Cables rise through the hollow middle of a robot's first joint, which is full of oil. Design the tube that keeps the two apart. Heights are from the lower face of the reducer's carrier.

- Carrier: 76 mm bore with square edges, from 0 to 22 mm and from 55 to 61 mm. It turns with the tube. Between these two lengths the reducer's discs, with 82 mm holes, circle 1.6 mm off centre.
- A gear with a 78 mm bore turns round the tube at up to 1,160 rpm. Its top is at 111 mm, and it must not lift by more than 1 mm.
- Frame roof: 74 mm bore from 199 to 223 mm, with an 86 mm spot face round its lower end. The tube is fixed here first; frame and tube are then lowered through gear and carrier.
- A bought split plug for a 66 mm bore closes the top. Its 4 mm flange must stay below 223 mm.

The cable bundle is 34 mm thick. 1,500 a year.

Since carrier and tube turn together, the lower seal is a static one: an O-ring in a groove of 72.8 mm diameter, 10 mm above the lower end. On its way down the ring stands 0.45 mm out of the tube and has to pass the carrier's square edges at 61 and 22 mm, which can shave it. So I ask the reducer's maker to give both edges a lead-in of 15°, 2 mm long, before the joint is assembled. That opens them to 77.1 mm, just wider than the ring's 76.8 mm, and the tube needs no change for it. At the top the tube is pressed into the roof with 0.07 mm of interference, and a 77 mm shoulder seats on the spot face.

The lower end has to enter the carrier's 76 mm bore, so the tube is 75.9 mm across, and it keeps that size up to the gear's top, with 1 mm of air inside the gear and at least 1.4 mm inside the discs. Just above the gear stands an 84 mm collar, with 0.5 mm of air between them, which keeps the gear down without a separate ring.

The plug fixes the bore at 66 mm. That leaves 3.4 mm of wall under the O-ring groove. Both mouths flare by 2 mm so that no edge cuts the cables. The tube ends at 216 mm, which leaves 7 mm for the plug's flange.

I turn it from seamless S355 tube, since the bore is most of the volume, and grind the pressed end.

The part in OpenSCAD (millimetres):

```openscad
// Cable tube. Here z counts from the underside of the robot's base; the carrier's lower face, the brief's zero, is at z = 102.

$fn = 180;

LEAD_IN = 0.5;
STOCK = 3;
PRESS = 0.035;
GROOVE_DEPTH = 1.6;
RADIAL_GROOVE = 2.6;

SWIVEL_BACK = -28;
SWIVEL_HOLLOW = 76;
CENTRE_WHEEL_END = 83;
BASE_TOP = 130;
FRAME_ROOF = 298;
TUBE_SEAT = 74;
TUBE_SHOULDER = FRAME_ROOF + STOCK;

CABLE_TUBE_TOP = 318;
CABLE_TUBE_BORE = 66;
CABLE_TUBE_START = BASE_TOP + SWIVEL_BACK;
CABLE_TUBE_FLARE = 2;
CABLE_TUBE_FLARE_LENGTH = 5;
CABLE_TUBE_GROOVE = 112;

// its collar keeps the centre gear down
COLLAR = 84;
COLLAR_START = BASE_TOP + CENTRE_WHEEL_END + 0.5;
COLLAR_END = 218;

module ring(start, end, bore, outside) {
    rotate_extrude()
        translate([bore / 2, start])
            square([(outside - bore) / 2, end - start]);
}

module tube() {
    lower = (SWIVEL_HOLLOW - 0.1) / 2;
    collar = COLLAR / 2;
    upper = (SWIVEL_HOLLOW + 1) / 2;
    seat = TUBE_SEAT / 2 + PRESS;
    bore = CABLE_TUBE_BORE / 2;

    rotate_extrude()
        polygon([
            [lower - LEAD_IN, CABLE_TUBE_START],
            [lower, CABLE_TUBE_START + LEAD_IN],
            [lower, COLLAR_START],
            [collar - LEAD_IN, COLLAR_START],
            [collar, COLLAR_START + LEAD_IN],
            [collar, COLLAR_END - LEAD_IN],
            [collar - LEAD_IN, COLLAR_END],
            [upper, COLLAR_END],
            [upper, TUBE_SHOULDER - LEAD_IN],
            [upper - LEAD_IN, TUBE_SHOULDER],
            [seat, TUBE_SHOULDER],
            [seat, CABLE_TUBE_TOP - LEAD_IN],
            [seat - LEAD_IN, CABLE_TUBE_TOP],
            // flared for the harness
            [bore + CABLE_TUBE_FLARE, CABLE_TUBE_TOP],
            [bore, CABLE_TUBE_TOP - CABLE_TUBE_FLARE_LENGTH],
            [bore, CABLE_TUBE_START + CABLE_TUBE_FLARE_LENGTH],
            [bore + CABLE_TUBE_FLARE, CABLE_TUBE_START]
        ]);
}

module cable_tube() {
    difference() {
        tube();
        ring(CABLE_TUBE_GROOVE, CABLE_TUBE_GROOVE + RADIAL_GROOVE,
             SWIVEL_HOLLOW - 2 * GROOVE_DEPTH, SWIVEL_HOLLOW);
    }
}

cable_tube();
```
